One small piece must do two jobs in a toy kit, on either side of the figure.

As a robot's toe, it hangs on one pressed pin at the front of the foot. It must touch the table 5 mm ahead of that pin and 5.3 mm below it, with up to 1.13 N. A fixed block stands 9.5 mm behind the pin.

As a toy dog's hind leg, it joins a hip peg to a wheel pin 19.6 mm below. The wheel's radius is 6.3 mm, and the leg must stay off the floor.

All pins and pegs have hexagon ends, 3.65 mm over the corners and up to 3.55 mm long, which jam in 3.5 mm round holes. They enter from either face. 400,000 a year.

Three holes in line cover both jobs. The outer two, at 0 and 19.6 mm, make the leg. The one at 13.3 mm takes the toe's pin.

The toe's contact is a small round tab at 8.3 mm, so 5 mm ahead of its pin, reaching 5.3 mm from the centre line. There is one on each edge, so the piece can be turned over for the other side.

The far end is square and stops at 22.6 mm. As a toe it then stands 0.2 mm from the block, and its corner meets the block after a few degrees if the pin slips. As a leg it ends 3 mm below the axle, 3.3 mm clear of the floor.

It is injection moulded in ABS, 4.4 mm thick and hollow from the back, with 1.2 mm rims. Two fine core holes thin the solid web between the close pair of holes.

CAD program (build123d, mm):

```python
"""Flat link."""

import math
from build123d import *

R_LINK = 3.5
T = 4.4  # thickness of a link
RIM = 1.2
FLOOR = 1.4
DRAFT = 1
CORNER, EASE, LEAD_IN = 0.8, 0.4, 0.35
HOLE = 3.5
RECESS_D = 4.5  # takes a barb
CORE_PIN = 1.1
TAB_W = 2
FLAT_HOLES, FLAT_TAB, TAB_REACH = (0, 13.3, 19.6), 8.3, 5.3  # the white link: toe, or the dog's hind leg


def polar(r, angle, about=(0, 0)):
    return about[0] + r * math.cos(math.radians(angle)), about[1] + r * math.sin(math.radians(angle))


def contour(*marks):
    """An outline, counter-clockwise: (x, y) is an eased corner, (x, y, r) a round about that centre, hollow if r < 0."""
    rounds = [(Vector(m[0], m[1]), m[2] if len(m) > 2 else 0) for m in marks]
    runs = []
    for (a, ra), (b, rb) in zip(rounds, rounds[1:] + rounds[:1]):
        way = (b - a).normalized().rotate(Axis.Z, math.degrees(math.asin((ra - rb) / (b - a).length)))
        out = way.rotate(Axis.Z, -90)
        runs.append([a + out * ra, b + out * rb, way])
    for k, (_, r) in enumerate(rounds):
        if not r:
            trim = CORNER * math.tan(math.radians(runs[k - 1][2].get_angle(runs[k][2])) / 2)
            runs[k - 1][1] -= runs[k - 1][2] * trim
            runs[k][0] += runs[k][2] * trim
    with BuildSketch() as sketch:
        with BuildLine():
            for k, (start, end, _) in enumerate(runs):
                if (runs[k - 1][1] - start).length > 1e-6:
                    TangentArc(runs[k - 1][1], start, tangent=runs[k - 1][2])
                Line(start, end)
        make_face()
    return sketch.sketch


def polygon(points, plane=Plane.XY):
    with BuildSketch(plane) as sketch:
        with BuildLine():
            Polyline(*points, close=True)
        make_face()
    return sketch.sketch


def inset(outline, by, bosses=(), boss_r=R_LINK + 0.1, keep=None):
    """What is left inside a rim, between bosses."""
    with BuildSketch() as sketch:
        add(outline)
        offset(amount=-by)
        if bosses:
            with Locations(*bosses):
                Circle(boss_r, mode=Mode.SUBTRACT)
        if keep:
            add(keep, mode=Mode.SUBTRACT)
    return Sketch([face for face in sketch.faces() if face.area > 6])


def drafted(sketch, z0, z1, mode=Mode.ADD, ease=0, taper=DRAFT):
    """Extrudes a sketch from z0 to z1, narrowing toward z1, where its edge may be rounded."""
    for face in sketch.faces():
        solid = extrude(face if face.normal_at().Z > 0 else -face, abs(z1 - z0), taper=taper, mode=Mode.PRIVATE).solid()
        if ease:
            solid = solid.fillet(ease, solid.faces().sort_by(Axis.Z)[-1].edges())
        add((solid if z1 > z0 else solid.mirror(Plane.XY)).moved(Pos(0, 0, z0)), mode=mode)


def prism(sketch, z0, z1, mode=Mode.ADD):
    extrude(sketch.moved(Pos(0, 0, z0)), z1 - z0, dir=(0, 0, 1), mode=mode)


def slab(outline, back, face, ease=EASE):
    """A plate, drafted both ways from its parting line."""
    drafted(outline, (back + face) / 2, face, ease=ease)
    drafted(outline, (back + face) / 2, back)


def turn(profile, place=Location(), mode=Mode.ADD):
    """Revolves (r, z) points about the Z axis of a place."""
    add(revolve(polygon(profile, Plane.XZ), Axis.Z, mode=Mode.PRIVATE).moved(place), mode=mode)


def boss(at, r, z0, z1, mode=Mode.ADD, taper=DRAFT):
    turn([(0, z0), (r, z0), (r - abs(z1 - z0) * math.tan(math.radians(taper)), z1), (0, z1)], Pos(*at), mode)


def pin_hole(at, back, face, land=None):
    """A hole for a pin that enters from either face. With a land, it would take a barbed pin from the back, and widen beyond the land for the barb; none here does."""
    r, s = HOLE / 2, math.copysign(1, face - back)
    end = [(r, back + s * land), (RECESS_D / 2, back + s * land), (RECESS_D / 2 + 0.05, face)] if land else [(r, face - s * LEAD_IN), (r + LEAD_IN, face)]
    turn([(0, back), (r + LEAD_IN, back), (r, back + s * LEAD_IN), *end, (0, face)], Pos(*at), Mode.SUBTRACT)


def core_holes(places):
    """They thin the web between two close holes, from a link's back."""
    for at in places:
        boss(at, CORE_PIN / 2, 0, T - FLOOR, Mode.SUBTRACT)


def link(outline, holes, back=0, face=T, keep=None):
    """A link's shell: a flat face, hollow from the back between the bosses of its holes."""
    slab(outline, back, face)
    drafted(inset(outline, RIM, holes, keep=keep), back, face - math.copysign(FLOOR, face - back), Mode.SUBTRACT)


def tab(at, angle, z=T / 2, reach=TAB_REACH):
    """A round-nosed tab on a link's edge, on which the toe stands."""
    r = TAB_W / 2
    prism(contour((*polar(R_LINK - 0.1, angle, at), r), (*polar(reach - r, angle, at), r)), z - 1.5, z + 1.5)


holes = [(x, 0) for x in FLAT_HOLES]
end = FLAT_HOLES[2] + 3
with BuildPart() as flat:
    link(contour((0, 0, R_LINK), (end, -R_LINK), (end, R_LINK)), holes)
    for angle in (90, -90):
        tab((FLAT_TAB, 0), angle)
    for at in holes:
        pin_hole(at, 0, T)
    core_holes([(sum(FLAT_HOLES[1:]) / 2, y) for y in (-1.8, 1.8)])

result = flat.part
```
